Close the open end of a kitchen press's tubular handle.

- The tube is aluminium, 18 mm bore. Its last 27.2 mm are turned to 20.4 mm outside, with a 0.5 mm chamfer at the end. Before that, the handle swells gently to 21.5 mm.
- Water must stay out of the tube, and the tube's edge must not be felt by the palm.
- It must stay on through daily use and washing with detergent, yet go on by hand at assembly, without glue.
- The closed press may grow by no more than 5 mm beyond the tube's end.

Quantity: 30,000 a year.

Something that grips by stretching needs neither glue nor a groove, so the cap is an injection-moulded thermoplastic elastomer. Its bore is 20 mm at the rim and narrows to 19.4 mm inside. On the 20.4 mm tube that is a stretch of 2% at the mouth, where it has to start by hand, and 5% at the bottom, where it holds best. The same taper lets the moulding come off its core.

The bore is 27.2 mm deep, so the cap covers the turned seat exactly. The end wall is 1.8 mm thick and its edge has a 2 mm radius, which puts soft material between the palm and the tube's edge. Outside it grows from 22.2 mm at the rim to 23.4 mm at the end, a small bulge that keeps the hand from sliding off.

A pip 0.7 mm high in the middle of the end is where the mould is fed. With it, the cap adds 2.5 mm to the handle.

The model, in FreeCAD:

```python
"""Cap. Its rim lies on z = 0; it is stretched over the grip's end."""

import FreeCAD as App
import Part
from FreeCAD import Vector
from math import radians, tan

LEAST_DRAFT = 0.6
CAP_BORE = 20
CAP_WALL = 1.8
CAP_L, CAP_D, CAP_RIM_D, CAP_R, PIP_D, PIP_H = 29, 23.4, 22.2, 2, 4, 0.7


def slope(angle):
    return tan(radians(angle))


bore, deep = CAP_BORE / 2, CAP_L - CAP_WALL
pip = Part.makeCone(PIP_D / 2, PIP_D / 4, PIP_H, Vector(0, 0, CAP_L))
cap = Part.makeCone(CAP_RIM_D / 2, CAP_D / 2, CAP_L)
top_edges = [e for e in cap.Edges if e.BoundBox.ZMin > CAP_L - 0.01]
cap = cap.makeFillet(CAP_R, top_edges)
cap = cap.fuse(pip)
cap = cap.cut(Part.makeCone(bore, bore - deep * slope(LEAST_DRAFT), deep))

result = cap
Part.show(result)
```
